A screwdriver measures torque by the reaction of its drive. This part holds gearhead and motor to the frame and must turn torque into strain. Distances run rearward from its front face.

- Front: 15 mm bore over the first 2 mm, with a 2 mm dowel 9.25 above the axis; a bearing's outer ring presses here with 48 N, 40 from the bit and 8 from the bearings' preload.
- Frame: 22 mm bore to a shoulder at 7, then 20.6 mm with two opposite 4 mm keyways, 22 across. Radial M2 screws at 5.5, in line with the keyways.
- Gearhead: 17.2 bore, 20 outside, from 21; three radial M2 screws at 24, one 1.5 mm clocking pin.
- Output bearing 6 x 10 x 3, ending at 28.5; its shaft passes through.
- Four gauges 4.8 x 2.4, each with a 1.5 mm grid at its front end, one terminal 8 x 4.
- Full scale 25 cNm, roughly 500 microstrain; no yield at 37.5.
- Above about 0.5 N m the frame must take over.
- 600 a year.

The part is a fixed flange and a free hub joined by four webs. Aluminium 7075-T6 suits it: a low modulus for strain and about 500 MPa yield. It is turned, the webs are milled by indexing, and it stays bare for bonding. The 20 mm rounds between the keys and between the lugs can't be turned, and are milled on a rotary axis.

Each web is 0.8 mm thick, 3 mm deep and 9 mm long, at 7 mm radius. At 25 cNm it carries 250/28 = 8.9 N. With 1.6 mm root radii that gives 8.9 × 2.9/0.32 = 81 MPa, or 82 just inside the radius, so about 123 MPa at 37.5 cNm. Two opposite webs take gauges on both faces, and a flat under the flange takes the terminal. The webs bend in an S, with no strain at mid-length, so the middle of each grid goes 1.3 mm ahead of that: 8.9 × 1.3/0.32 = 36 MPa, or about 500 microstrain.

The 48 N passes from the front face to the 7 mm shoulder and misses the webs.

Both keyways serve twice. Keys 3.98 mm wide fix the flange. Lugs 3.8 mm wide on the hub have 0.1 mm of air a side and land at an estimated 0.55 N m. The tapped holes have sunk mouths, so that the screw heads reach their seats.

CAD program (build123d, mm):

```python
"""Flexure, built from its front face at z = 0, with y up. The Z_ stations count from the tool's chuck face, 65 ahead of that."""

from math import cos, radians, sin, tan
from build123d import *

BODY_D = 26
Z_FLEXURE = 65
Z_FLEXURE_SCREW = 70.5
Z_SHOULDER = 72  # in the frame, takes the bit's thrust
Z_CAGE = 73.5  # the flexure's measuring length begins
Z_HUB = 83.5  # and ends
Z_RING_GEAR = 86
Z_CARRIER_BEARING = 90.5
M2 = (2, 0.4)
SINK_D = 4.4
SINK_CLEAR = 2.4
TAP_MOUTH_D, RADIAL_TAPPED = 2.8, 6.5  # the drive screws' tapped holes go through, and are sunk deeper than the heads reach, so that these bear on their seats
THIRDS = (90, 210, 330)
QUARTERS = (0, 90, 180, 270)
REAR_BEARING = (10, 15, 4, 11.4, 13.4)
CARRIER_BEARING = (6, 10, 3, 7.2, 8.8)
BUSH_L = 3
PLATE_T = 2.5
END_PLAY = 0.1
PIN_COLLAR_T = 0.3
WASHER_T = 0.3
PLANET_AT = PLATE_T + PIN_COLLAR_T + END_PLAY
STAGE_PITCH = PLANET_AT + BUSH_L + END_PLAY
Z_PLATE_2 = Z_CARRIER_BEARING + CARRIER_BEARING[2] + 0.5
Z_PLATE_1 = Z_PLATE_2 + STAGE_PITCH
Z_THRUST = Z_PLATE_1 + STAGE_PITCH
Z_MOTOR_FLANGE = Z_THRUST + WASHER_T
MOTOR_FLANGE_L = 6.5
Z_MOTOR = Z_MOTOR_FLANGE + MOTOR_FLANGE_L
GEARHEAD_D, GEARHEAD_BORE = 20, 17.2
GEARHEAD_SPIGOT = GEARHEAD_BORE - 0.03
RING_L = Z_MOTOR - Z_RING_GEAR
RING_SCREWS = (3, RING_L - 3)
RING_SCREW_R = 9.8  # where the heads' faces lie
CLOCK_D = 1.5
CLOCK_L = 4
CLOCK_ANGLE = 180
CLOCK_AT = 1.5
CLOCK_DRILLED = GEARHEAD_D / 2 - RING_SCREW_R + CLOCK_L
SEAT_D = 22
DOWEL_SEAT_D = 2.03
DOWEL_L = 5
DOWEL_R = 9.25
DOWEL_OUT = 2
FLEXURE_PILOT = 2
FLEXURE_L = Z_CARRIER_BEARING + CARRIER_BEARING[2] - Z_FLEXURE
FLEXURE_FLANGE, FLEXURE_HUB = Z_SHOULDER - Z_FLEXURE, Z_RING_GEAR - Z_FLEXURE
CAGE_D, CAGE_BORE, WEB_T, WEB_ROOT = 17, 11, 0.8, 1.6
CAGE = (CAGE_D, Z_CAGE - Z_FLEXURE, Z_HUB - Z_FLEXURE)
WEB_FROM, WEB_TO, WINDOW_W, WINDOW_FLOOR = CAGE[1] + 0.5, CAGE[2] - 0.5, 9.5, 3.6
KEYWAY_W, STOP_GAP, LUG_D, LUG_FLOOR, LUG_LEAD, LUG_RELIEF = 4, 0.1, 21.7, 8.7, 0.3, 3.2
KEY, STOP_LUG = (KEYWAY_W - 0.02, FLEXURE_FLANGE, CAGE[1]), (KEYWAY_W - 2 * STOP_GAP, CAGE[2], FLEXURE_HUB)  # width, from, to
FLEXURE_OUT = [(REAR_BEARING[1] - 0.03, 0, 0.3), (REAR_BEARING[1] - 0.03, FLEXURE_PILOT), (SEAT_D - 0.03, FLEXURE_PILOT, 0.2), (SEAT_D - 0.03, FLEXURE_FLANGE - LUG_LEAD), (LUG_D, FLEXURE_FLANGE),
               (GEARHEAD_D, FLEXURE_FLANGE), (GEARHEAD_D, FLEXURE_HUB), (GEARHEAD_SPIGOT, FLEXURE_HUB), (GEARHEAD_SPIGOT, FLEXURE_L, 0.3)]
FLEXURE_IN = [(REAR_BEARING[4], 0), (REAR_BEARING[4], 3), (CAGE_BORE, 3), (CAGE_BORE, CAGE[2]), (9, CAGE[2]), (9, FLEXURE_L - CARRIER_BEARING[2]),
              (CARRIER_BEARING[1], FLEXURE_L - CARRIER_BEARING[2]), (CARRIER_BEARING[1], FLEXURE_L, 0.3)]
TERMINAL_FLAT = 9
TERMINAL_FROM = FLEXURE_PILOT + 1


def chamfered(rows):
    """The points (diameter, z) of a turned outline, with its chamfers worked in."""
    points = []
    for i, (d, z, *size) in enumerate(rows):
        if not size:
            points.append((d, z))
            continue
        for k, face in ((i - 1, i == 0), (i + 1, i == len(rows) - 1)):
            way = Vector(-1, 0) if face else Vector((rows[k][0] - d) / 2, rows[k][1] - z).normalized()
            points.append((d + 2 * way.X * size[0], z + way.Y * size[0]))
    return points


def chamfered_bore(rows):
    """The same for a bore, whose end chamfers open outward."""
    return [(-d, z) for d, z in chamfered([(-d, *rest) for d, *rest in rows])]


def half_section(outside, inside=None):
    outer = chamfered(outside)
    inner = chamfered_bore(inside) if inside else [(0, outer[-1][1])]
    if inner[0][1] != outer[0][1]:
        inner.insert(0, (0, outer[0][1]))
    with BuildSketch(Plane.XZ) as section:
        with BuildLine():
            Polyline(*[(d / 2, z) for d, z in outer + inner[::-1]], close=True)
        make_face()
    return section.sketch


def ring_section(bore, outside, start, end):
    return half_section([(outside, start), (outside, end)], [(bore, start), (bore, end)])


def groove_section(root, start, end):
    return ring_section(root, 2 * BODY_D, start, end)


def polar(radius, angle):
    return radius * cos(radians(angle)), radius * sin(radians(angle))


def radial(angle, radius, z):
    """A plane that looks outward from the axis."""
    return Plane((*polar(radius, angle), z), x_dir=(0, 0, 1), z_dir=(*polar(1, angle), 0))


def windows():
    """The openings on both sides of one of the flexure's webs."""
    with BuildSketch() as pair:
        with GridLocations(0, WEB_T + WINDOW_W, 1, 2):
            RectangleRounded(WEB_TO - WEB_FROM, WINDOW_W, WEB_ROOT)
    return pair.sketch


def lug_outline(width, start, end):
    """A key or stop lug from above; its rear corners lead it into the keyway."""
    half = [(start, width / 2), (end - LUG_LEAD, width / 2), (end, width / 2 - LUG_LEAD)]
    with BuildSketch() as outline:
        Polygon(*[(z, -y) for z, y in half], *half[::-1], align=None)
    return outline.sketch


def lug_flat():
    """The flat that key and lug stand on, with a round relief on each side of the key."""
    with BuildSketch() as flat:
        with Locations((FLEXURE_FLANGE, 0)):
            Rectangle(FLEXURE_HUB - FLEXURE_FLANGE, KEY[0] + 2 * LUG_RELIEF, align=(Align.MIN, Align.CENTER))
            with GridLocations(0, KEY[0] + LUG_RELIEF, 1, 2):
                Circle(LUG_RELIEF / 2)
    return flat.sketch


def drilled(diameter, depth):
    """A blind hole from z = 0 down, with the point of a 140 degree drill."""
    with BuildPart() as hole:
        revolve(half_section([(diameter, 0), (diameter, -depth)], [(0, 0), (0, -depth - diameter / 2 * tan(radians(20)))]), Axis.Z)
    return hole.part


def sunk(seat_d=SINK_D, clear=SINK_CLEAR, depth=3):
    """A hole with a countersunk mouth, seat_d wide at z = 0; here it cuts the tapped M2 holes."""
    with BuildPart() as seat:
        revolve(half_section([(seat_d + 1, 0.5), (clear, (clear - seat_d) / 2), (clear, -depth)]), Axis.Z)
    return seat.part


sides = [radial(angle, LUG_FLOOR, 0) for angle in (0, 180)]
with BuildPart() as lugs:
    with BuildSketch(*sides):
        add([lug_outline(*KEY), lug_outline(*STOP_LUG)])
    extrude(amount=LUG_D / 2 - LUG_FLOOR + 1)
    Cylinder(LUG_D / 2, 2 * FLEXURE_L, rotation=(0, 0, 90), mode=Mode.INTERSECT)
with BuildPart() as flexure:
    revolve(half_section(FLEXURE_OUT, FLEXURE_IN), Axis.Z)
    revolve(groove_section(*CAGE), Axis.Z, mode=Mode.SUBTRACT)
    with BuildSketch(*[radial(angle, WINDOW_FLOOR, (WEB_FROM + WEB_TO) / 2) for angle in QUARTERS]):
        add(windows())
    extrude(amount=CAGE_D / 2, mode=Mode.SUBTRACT)
    with BuildSketch(*sides):
        add(lug_flat())
    extrude(amount=SEAT_D / 2, mode=Mode.SUBTRACT)
    add(lugs.part)
    with Locations((0, -TERMINAL_FLAT, TERMINAL_FROM)):
        Box(SEAT_D, SEAT_D, WEB_FROM - TERMINAL_FROM, align=(Align.CENTER, Align.MAX, Align.MIN), mode=Mode.SUBTRACT)
    with Locations(radial(CLOCK_ANGLE, GEARHEAD_D / 2, FLEXURE_HUB + CLOCK_AT)):
        add(drilled(CLOCK_D, CLOCK_DRILLED), mode=Mode.SUBTRACT)
    with Locations(*[radial(angle, SEAT_D / 2, Z_FLEXURE_SCREW - Z_FLEXURE) for angle in (0, 180)], *[radial(angle, GEARHEAD_SPIGOT / 2, FLEXURE_HUB + RING_SCREWS[0]) for angle in THIRDS]):
        add(sunk(TAP_MOUTH_D, M2[0], RADIAL_TAPPED), mode=Mode.SUBTRACT)
    with Locations(Plane((0, DOWEL_R, FLEXURE_PILOT), z_dir=(0, 0, -1))):
        add(drilled(DOWEL_SEAT_D, DOWEL_L - DOWEL_OUT + 0.9), mode=Mode.SUBTRACT)

result = flexure.part
```
